- Output shaft of an air grinder, 20,000 rpm, clockwise seen from above, 0.4 N·m at stall.
- Heights from the lower bearing's underside, up positive.
- Bearings: 10 × 26 × 8 from 0 to 8, and 6 × 15 × 5 from 32.5 to 37.5.
- A 0.3 mm shim lies on the lower bearing. On it sits the bevel gear, from 8.3 to 20.8, with a 10.02 mm pilot bore 3 mm long and then an M8 × 0.75 right-hand thread. Screwing it down, to 8 N·m, clamps the bearing.
- The head's underside is at −5.5. A felt ring with a 13.9 mm bore wipes the shaft from −2.5 to −0.5, and the nut round it has a 14.5 mm hole.
- Collet: tapers at 20° a side from 10.2 mm at −30 to 8 mm at −27, then a 7.96 mm shank up to −16.
- Collet nut: M12 × 1, from −33 to −15. A spanner must hold the spindle while it is tightened.
- 60 N sideways at −40.
- 5,000 a year.

The sideways push and the gear's clamping set the strength. The upper bearing takes 60 × 44 / 31 = 85 N. The most stressed section is the 6.9 mm relief below the gear's thread, 24.5 mm from that bearing's centre: 2.1 N·m, or 65 MPa. Tightening the gear to 8 N·m also stretches this section with about 8 / (0.2 × 0.008) = 5,000 N, or 134 MPa, and twists it with about half the torque, or 62 MPa. Together that makes about 226 MPa. Hardened 42CrMo4, which yields at about 900 MPa, carries that easily.

The shaft is turned from both ends, and its journals are ground 0.006 mm over the bearings' bores. The 14 mm part gives the lower bearing its shoulder, and its ground surface runs in the felt. The gear screws on right-handed, so load tightens it.

Below, the M12 nose is bored 8 mm for the collet, with the 20° seat ground at its mouth. The bore's straight part ends 2 mm beyond the collet.

Two flats, 11 mm apart and 6 mm long, lie just under the head. The collet nut ends 3.5 mm short of them, so both spanners fit.

CAD program (FreeCAD, mm):

```python
"""Spindle, nose down. z = 0 is the nose's lower end, 29 mm below the lower bearing's underside.

HEAD_BOTTOM and the heights named _Z count from 11 mm lower still.
"""

import FreeCAD as App
import Part
from FreeCAD import Vector
from math import radians, tan


def steps(*parts, edge=0.3, bore=False):
    """Points (d, z) of a turned outline, from (d, length) or (d, length, chamfer); d is a pair on a cone."""
    out, way, z = [], -1 if bore else 1, 0
    ends = [p[0] if isinstance(p[0], tuple) else (p[0], p[0]) for p in parts]
    for k, (part, (a, b)) in enumerate(zip(parts, ends)):
        c = (part[2] if len(part) > 2 else edge) * (a == b)
        rise, fall = (min([way * (a - max(e, key=lambda d: way * d)) / 2 for e in side] + [c]) for side in (ends[:k], ends[k + 1:]))
        out += [(a - 2 * way * rise, z), (a, z + rise)] if rise > 0 else [(a, z)]
        z += part[1]
        out += [(b, z - fall), (b - 2 * way * fall, z)] if fall > 0 else [(b, z)]
    out = [(round(d, 4), round(z, 4)) for d, z in out]
    return [p for k, p in enumerate(out) if k == 0 or p != out[k - 1]]


def point(d):
    """Length of a twist drill's point."""
    return d / 2 / tan(radians(59))


SMALL, MAIN = (6, 15, 5), (10, 26, 8)  # bore, outside, width
SEAT = 0.006  # a journal is this much over its bearing's bore
HEAD_BOTTOM = 34.5
SPINDLE_NUT_L = 5.5
MAIN_Z = HEAD_BOTTOM + SPINDLE_NUT_L
GEAR_Z = MAIN_Z + MAIN[2]
UPPER_Z = 72.5  # underside of the upper spindle bearing
DRIVE_THREAD = 8
GEAR_L = 12.5
GEAR_PILOT_L = 3
NOSE_THREAD, NOSE_Z, NOSE_L = 12, 11, 17.5  # M12x1
SPINDLE_D, SPINDLE_FLATS, SPINDLE_FLATS_L = 14, 11, 6
COLLET_D = 8
COLLET_HEAD_D = 10.2
COLLET_Z = 2.5
COLLET_NOSE_L = 2
COLLET_RIM_L = 5.5
COLLET_TAPER = 20  # degrees a side: too steep to stick when the nut is slackened
COLLET_TAPER_L = (COLLET_HEAD_D - COLLET_D) / 2 / tan(radians(COLLET_TAPER))
SPINDLE = steps((NOSE_THREAD, NOSE_L, 0.6), (SPINDLE_D, MAIN_Z - NOSE_Z - NOSE_L), (MAIN[0] + SEAT, MAIN[2] + GEAR_PILOT_L - 0.5), (DRIVE_THREAD - 1.1, 1.6),
                (DRIVE_THREAD, GEAR_L - GEAR_PILOT_L - 0.6, 0.5), (DRIVE_THREAD - 0.9, UPPER_Z - GEAR_Z - GEAR_L - 0.5, 0), (SMALL[0] + SEAT, SMALL[2]))
TAPER_IN = COLLET_Z + COLLET_NOSE_L + COLLET_RIM_L + COLLET_TAPER_L - NOSE_Z
SPINDLE_BORE = steps(((COLLET_D + (COLLET_HEAD_D - COLLET_D) * TAPER_IN / COLLET_TAPER_L, COLLET_D), TAPER_IN), (COLLET_D, 13), ((COLLET_D, 0), point(COLLET_D)), edge=0, bore=True)

# Half section, up the outside and back down the bore
outline = SPINDLE + [(0, SPINDLE[-1][1])] + SPINDLE_BORE[::-1]
profile = Part.makePolygon([Vector(d / 2, 0, z) for d, z in outline + outline[:1]])
spindle = Part.Face(profile).revolve(Vector(0, 0, 0), Vector(0, 0, 1), 360)

# The cuts that leave two spanner flats
flats = [
    Part.makeBox(4, SPINDLE_FLATS, SPINDLE_FLATS_L, Vector(x, -SPINDLE_FLATS / 2, NOSE_L))
    for x in (SPINDLE_FLATS / 2, -SPINDLE_FLATS / 2 - 4)
]

result = spindle.cut(flats)
Part.show(result)
```
